Joins a robot's upper arm tube to the shoulder casting. Datum: the casting's face, z = 0, with z running along the arm. Angles are about z, from x, which points toward the shoulder's lid.

- Casting: pilot bore 118 mm, 7.5 mm deep; twelve M6 threads on a 132 mm circle, the first at 15°, for screws 16 mm long.
- A radial M3 screw in the casting fixes the angle, 4 mm behind the face, at 240°.
- Tube: 110 mm outside, bored to 104.6 mm for 26 mm; it starts at z = 16 and is bonded on. A 3 mm cross pin at z = 23, at 180°, holds its angle while the adhesive sets.
- A rubber band, bore 145 mm and 9.2 mm wide, sits round the part from z = 0.
- Cables with plugs pass through the middle.
- The screws must come out with the tube in place.
- Bending: 330 N m peak from the motor, and up to 425 N m at an emergency stop, before the shoulder's brake slips.
- One per robot, 1,500 a year.

Nearly every surface here is round about one axis, so the flange is turned from 6061-T6, drilled and anodised.

The screws have to be reached beside the tube. They stand in open 11 mm counterbores on a 5.5 mm floor, 66 mm from the axis, while the tube's surface is at 55 mm. A straight hex key passes along it. The 16 mm screws then enter the casting by 10.5 mm. Bending adds at most 4 × 425 / (12 × 0.132) = 1,073 N to one screw.

A 117.94 mm spigot centres the flange in the casting, and a tapped radial hole takes the M3 screw. At the other end a 104.5 mm spigot, 25 mm long, leaves 0.1 mm on the diameter for adhesive. The bond sees about 2 MPa at 425 N m. The 98 mm bore passes the plugs.

The band's seat is 146.6 mm, a stretch of 1.1%. It leaves 1.8 mm of metal outside the counterbores.

CAD program (build123d, mm):

```python
"""Upper root flange."""

import math
from dataclasses import dataclass
from functools import cache
from build123d import *

LEAD = 0.5  # lead-in chamfer
PILOT_PLAY = 0.06  # off a spigot's diameter
GLUE_GAP = 0.1  # off the diameter of a bonded seat
SEAT_GRIP = 0.02  # of a bored or reamed seat
CLEARANCE = {2: 2.4, 2.5: 2.9, 3: 3.4, 4: 4.5, 5: 5.5, 6: 6.6, 8: 8.5}
SPANNER_GAP = {4: 4.5, 6: 6.5}
JAW_ROOM = {4: 6, 6: 9}  # for its jaws, behind the screw's axis
COUNTERBORE = {2.5: 5, 3: 6, 4: 8, 5: 9.5, 6: 11}
PORT_STEP = 0.6  # a side port is this much slimmer than its barrel
SPIGOT = 7
LOCK_M = 3
LOCK_L = 12
LOCK_Z = 4
LOCK_WALL = 7
LOCK_DEEP = LOCK_L - LOCK_WALL + 1
BAND_STEP = 4.2  # off the diameter, for slide ring and flat ring
LIP_L = 2
SLIDE_WALL, SLIDE_OVER = 0.7, 0.4  # a slide ring is turned this much over its seats' diameter, which its scarf takes up
SCARF_ANGLE = 20
BAND_END_PLAY = 0.3
BEARING_W = 7
SNAP_LAND = 3
BOSS_T, BOSS_WALL = 2, 2.5  # the rear bearing's shoulder, which stands out of the deck
PRELOAD_H = 1.6  # wave washer behind the front bearing
SEAL_W = 6
MAGNET_OVER = 2  # the rotor stands out of the stack at each end
HUB_SHOULDER = 2
FRICTION_T = 1
STAR_T = 2
BRAKE_SPRING_H = 2
KEYWAY_DEEP = 1.2
BRAKE_SHIM_T = 0.5  # under the circlip; chosen from 0.1 to 1 in steps of 0.05 at the slip test
PIN_HEAD_H = 3
POST_H = 12
BOARD_T = 1.6
TOP_PLATE_T = 2
MOTOR_READER_T = 5.6
OUTPUT_READER_T = 4.5
HUB_WALL = 2.5
RING_HUB_H = 4  # the magnetic ring's hub, with a set screw
WELL_FLOOR = 2


@dataclass(eq=False)
class Size:
    """One size of joint. z runs from the output face to the lid, and the side port looks along +x."""

    name: str
    # the outside
    d: float
    port_z: float
    port_x: float
    blend: float
    edge_t: float
    band_w: float
    band_bore: float
    band_t: float
    rim_z: float
    rim_slope: float
    top_z: float
    crown_slope: float
    lid_round: float
    posts: int
    post_r: float
    # casting
    wall: float
    room_x: float
    bulkhead_t: float
    # coupling
    flange_t: float
    pilot_d: float
    ring_pcd: float
    ring_n: int
    ring_m: int
    ring_screw_l: int
    twist: float
    lock_angle: float
    # gear
    gear: int
    gear_d: float
    gear_pcd: float
    gear_m: int
    gear_screw_l: int
    spline_d: float
    spline_pcd: float
    spline_z: float
    spline_t: float
    output_screw_l: int
    race_t: float
    brim_t: float
    adapter_t: float
    inner_o_ring: float
    outer_o_ring: float
    # motor
    stator_d: float
    stack: float
    coil_h: float
    stack_rim: float
    gap_d: float
    rotor_bore: float
    slots: int
    lead_r: float
    lead_hole: float
    # shaft
    journal_d: float
    bearing_d: float
    cam_d: float
    shaft_d: float
    tail_d: float
    shaft_bore: float
    tube_d: float
    tube_bore: float
    thin_d: float
    clip_groove: float
    clip_t: float
    # under the lid
    shim_d: float
    springs: int
    spring_t: float
    waves: int
    pin_r: float
    pin_angle: float
    lead_angle: float
    reader_angle: float
    top_post: float
    bus_x: float
    motor_plug: tuple
    encoder_plugs: tuple

    def __post_init__(self):
        self.r = self.d / 2
        self.gap = SPANNER_GAP[self.ring_m]
        self.neck_d = self.ring_pcd - 2 * JAW_ROOM[self.ring_m]
        self.lip_z = self.flange_t + self.gap
        self.mouth_z = self.lip_z + LIP_L
        self.step_d = self.d - BAND_STEP
        self.band_d = self.step_d + 2 * SLIDE_WALL
        self.slide_w = self.mouth_z - self.edge_t - BAND_END_PLAY
        self.scarf_x = (self.step_d + SLIDE_OVER) / 2 * math.cos(math.radians(SCARF_ANGLE))
        self.ring_deep = self.ring_screw_l - self.flange_t + 1.5
        self.land = self.ring_deep + 6
        self.pitch_d = self.gear * 2.54
        self.race_d = (self.gear_pcd + self.spline_pcd) / 2
        self.race_z = self.spline_z + self.spline_t
        self.brim_z = self.race_z + self.race_t
        self.adapter_z = self.brim_z + self.brim_t
        self.seat_z = self.adapter_z + self.adapter_t
        self.gear_deep = self.race_z + self.gear_screw_l - self.seat_z + 1
        self.seal_d = self.shaft_d + 10
        self.seal_z = self.seat_z - SEAL_W - 1
        self.front_z = self.spline_z - BEARING_W - 1
        self.floor_z = self.front_z - PRELOAD_H
        self.stack_z = self.seat_z + 1.5 + self.coil_h
        self.shoulder_z = self.stack_z + self.stack
        self.coil_room_d = self.stator_d - 2 * self.stack_rim + 1
        self.collar_z = self.shoulder_z + MAGNET_OVER + HUB_SHOULDER
        self.bulkhead_z = self.shoulder_z + self.coil_h + 2.5
        self.deck_z = self.bulkhead_z + self.bulkhead_t
        self.rear_z = self.bulkhead_z + SNAP_LAND
        self.boss_z = self.rear_z + BEARING_W + BOSS_T
        self.boss_d = self.bearing_d + 2 * BOSS_WALL
        self.chamber_d = self.d - 2 * self.wall
        self.tail_z = self.deck_z + PIN_HEAD_H
        self.keyway_r = self.tail_d / 2 - KEYWAY_DEEP
        self.clip_z = self.tail_z + 2 * FRICTION_T + STAR_T + BRAKE_SPRING_H + BRAKE_SHIM_T
        self.board_z = self.deck_z + POST_H
        self.board_r = self.chamber_d / 2 - 0.8
        self.parts_z = self.board_z + BOARD_T
        self.plate_z = self.parts_z + POST_H
        self.shaft_end = self.plate_z - MOTOR_READER_T - 1
        self.track_z = self.plate_z + TOP_PLATE_T + OUTPUT_READER_T
        self.tube_end = self.track_z + RING_HUB_H
        self.ring_hub_r = self.tube_d / 2 + HUB_WALL
        self.ring_set_z = self.track_z + RING_HUB_H / 2
        self.reader_r = self.tail_d / 2 + HUB_WALL
        self.hub_screw_z = (self.parts_z + self.shaft_end) / 2
        self.well_z = self.plate_z + TOP_PLATE_T + self.top_post + WELL_FLOOR
        self.flange_tie_x = self.bearing_d / 2 + 3
        self.top_tie_x = self.bus_x / 2 + 1


LARGE = Size(
    "Large", d=150, port_z=89.3, port_x=86.7, blend=10, edge_t=3.5, band_w=9.5, band_bore=145, band_t=3, rim_z=148, rim_slope=15,
    top_z=177, crown_slope=4, lid_round=9, posts=6, post_r=65.5,
    wall=4.5, room_x=20, bulkhead_t=11,
    flange_t=5.5, pilot_d=118, ring_pcd=132, ring_n=12, ring_m=6, ring_screw_l=16, twist=10, lock_angle=240,
    gear=32, gear_d=142, gear_pcd=132, gear_m=5, gear_screw_l=40, spline_d=110, spline_pcd=100, spline_z=12, spline_t=14, output_screw_l=30,
    race_t=24.5, brim_t=3.5, adapter_t=4, inner_o_ring=87, outer_o_ring=120,
    stator_d=115, stack=25, coil_h=6.5, stack_rim=2.8, gap_d=87, rotor_bore=72, slots=24, lead_r=50, lead_hole=12,
    journal_d=40, bearing_d=52, cam_d=43, shaft_d=45, tail_d=35, shaft_bore=28, tube_d=20, tube_bore=17, thin_d=27, clip_groove=33, clip_t=1.5,
    shim_d=45, springs=3, spring_t=0.5, waves=4, pin_r=42, pin_angle=180, lead_angle=254, reader_angle=120, top_post=28, bus_x=50, motor_plug=(50, 227), encoder_plugs=(46, 18))
ELBOW = Size(
    "Elbow", d=116, port_z=67, port_x=66, blend=7, edge_t=2.5, band_w=7, band_bore=111.3, band_t=2.6, rim_z=114, rim_slope=17,
    top_z=137, crown_slope=6, lid_round=7, posts=4, post_r=49.5,
    wall=3.7, room_x=16, bulkhead_t=9,
    flange_t=4, pilot_d=88, ring_pcd=99, ring_n=10, ring_m=4, ring_screw_l=12, twist=10, lock_angle=180,
    gear=25, gear_d=110, gear_pcd=102, gear_m=4, gear_screw_l=35, spline_d=85, spline_pcd=77, spline_z=9, spline_t=10, output_screw_l=20,
    race_t=20.5, brim_t=3.5, adapter_t=3.5, inner_o_ring=67, outer_o_ring=90,
    stator_d=85, stack=16, coil_h=5.5, stack_rim=2.2, gap_d=63, rotor_bore=51, slots=18, lead_r=37, lead_hole=10,
    journal_d=25, bearing_d=37, cam_d=28, shaft_d=30, tail_d=22, shaft_bore=18, tube_d=15, tube_bore=12, thin_d=21, clip_groove=21, clip_t=1.2,
    shim_d=32, springs=3, spring_t=0.45, waves=3, pin_r=30, pin_angle=180, lead_angle=290, reader_angle=90, top_post=14, bus_x=36, motor_plug=(38, 252), encoder_plugs=(36, 27))
UPPER_TUBE_D = 110
TUBE_WALL, TUBE_LAP, TUBE_SEAT_WALL = 3, 25, 2.7  # each end is faced and bored for its spigot
TUBE_PIN_D, TUBE_PIN_L, TUBE_PIN_Z = 3, 6, 7  # a cross pin clocks each end while the epoxy sets
ROOT_T, ROOT_CONE, ROOT_HUB = 11, 13, 16  # flange at a tube's inner end
ROOT_BAND_D = 146.6  # seat of the upper arm's first flat ring, which covers no gap and is stretched by 1.1 % only
WIDE_BAND_W = 10  # the flat rings of the two tube ends at the elbow, which lie against the castings
ON_FLOOR = (Align.CENTER, Align.CENTER, Align.MIN)
HANGING = (Align.CENTER, Align.CENTER, Align.MAX)


def polar(radius, angle, z=0):
    return Vector(radius * math.cos(math.radians(angle)), radius * math.sin(math.radians(angle)), z)


def circle_angles(count):
    """Even steps that straddle the x axis."""
    return [(k + 0.5) * 360 / count for k in range(count)]


def bolt_circle(pcd, count, z=0):
    return [polar(pcd / 2, angle, z) for angle in circle_angles(count)]


def steps(z, *lengths):
    """Points (radius, z) of a stepped outline that starts at z; each length is (diameter, z at its end)."""
    points = []
    for d, end in lengths:
        points += [(d / 2, z), (d / 2, end)]
        z = end
    return points


def half_section(outside, inside, lead=LEAD):
    """Half section of a turned piece, with a lead-in on every square outer corner."""
    corners, points = [Vector(p) for p in outside + inside[::-1]], []
    for before, corner, after in zip(corners[-1:] + corners, corners, corners[1:] + corners[:1]):
        come, go = corner - before, after - corner
        size = min(lead, round(0.3 * come.length, 1), round(0.3 * go.length, 1))
        if size and corner.X and abs(come.dot(go)) < 1e-6 and come.cross(go).Z > 0:
            points += [corner - come.normalized() * size, corner + go.normalized() * size]
        else:
            points.append(corner)
    return [(p.X, p.Y) for p in points]


def outline(corners):
    """A face through corners (x, y), or (x, y, radius) where they are rounded."""
    with BuildSketch() as sketch:
        with BuildLine():
            Polyline([c[:2] for c in corners], close=True)
        make_face()
        for x, y, radius in (c for c in corners if len(c) == 3):
            fillet(sketch.vertices().sort_by_distance((x, y, 0))[0], radius)
    return sketch.sketch


def turned(corners):
    with BuildPart() as piece:
        with BuildSketch(Plane((0, 0, 0), (-1, 0, 0), (0, 1, 0))):
            add(outline(corners))
        revolve(axis=Axis.Z)
    return piece.part


def drill(places, d, depth):
    """Holes in the piece being built: down from each place, or up if depth is negative."""
    with Locations(*places):
        Cylinder(d / 2, abs(depth), align=HANGING if depth > 0 else ON_FLOOR, mode=Mode.SUBTRACT)


def port(x, z):
    """A side port's face: z outward, x toward the lid."""
    return Plane((x, 0, z), (0, 0, 1), (1, 0, 0)).location


def lock_place(j, out=0):
    """Where the alignment screw enters the spigot, behind a coupling's face."""
    return Rot(0, 0, j.lock_angle) * port(j.pilot_d / 2 + out, -LOCK_Z)


def tube_spigot(tube_d):
    return tube_d - 2 * TUBE_SEAT_WALL - GLUE_GAP


def tube_pin(tube_d, z, turn=0):
    """A cross pin's outer end, flush with the tube."""
    return Rot(0, 0, 180 + turn) * port(tube_d / 2, z)


def end_ring_holes(j, tube_d, shoulder, lock_deep=LOCK_DEEP):
    drill([lock_place(j)], LOCK_M, lock_deep)
    drill([tube_pin(tube_d, shoulder + TUBE_PIN_Z)], TUBE_PIN_D - SEAT_GRIP, 2 * TUBE_PIN_L)


def root_flange_section(j, tube_d):
    lap = ROOT_HUB + TUBE_LAP
    band_seat = (j.band_d, WIDE_BAND_W) if j is ELBOW else (ROOT_BAND_D, j.band_w)
    outside = steps(-SPIGOT, (j.pilot_d - PILOT_PLAY, 0), band_seat, (j.d - PORT_STEP, ROOT_T))
    outside += [(tube_d / 2 + 2, ROOT_CONE), (tube_d / 2, ROOT_HUB), *steps(ROOT_HUB, (tube_spigot(tube_d), lap))]
    return half_section(outside, steps(-SPIGOT, (tube_d - 4 * TUBE_WALL, lap)))


@cache
def make_upper_root_flange():
    """Its screws stand in open counterbores."""
    j = LARGE
    with BuildPart() as piece:
        add(turned(root_flange_section(j, UPPER_TUBE_D)))
        screws = bolt_circle(j.ring_pcd, j.ring_n, j.flange_t)
        drill(screws, CLEARANCE[j.ring_m], j.flange_t)
        drill(screws, COUNTERBORE[j.ring_m], j.flange_t - ROOT_HUB)
        end_ring_holes(j, UPPER_TUBE_D, ROOT_HUB)
    return piece.part


result = make_upper_root_flange()
```
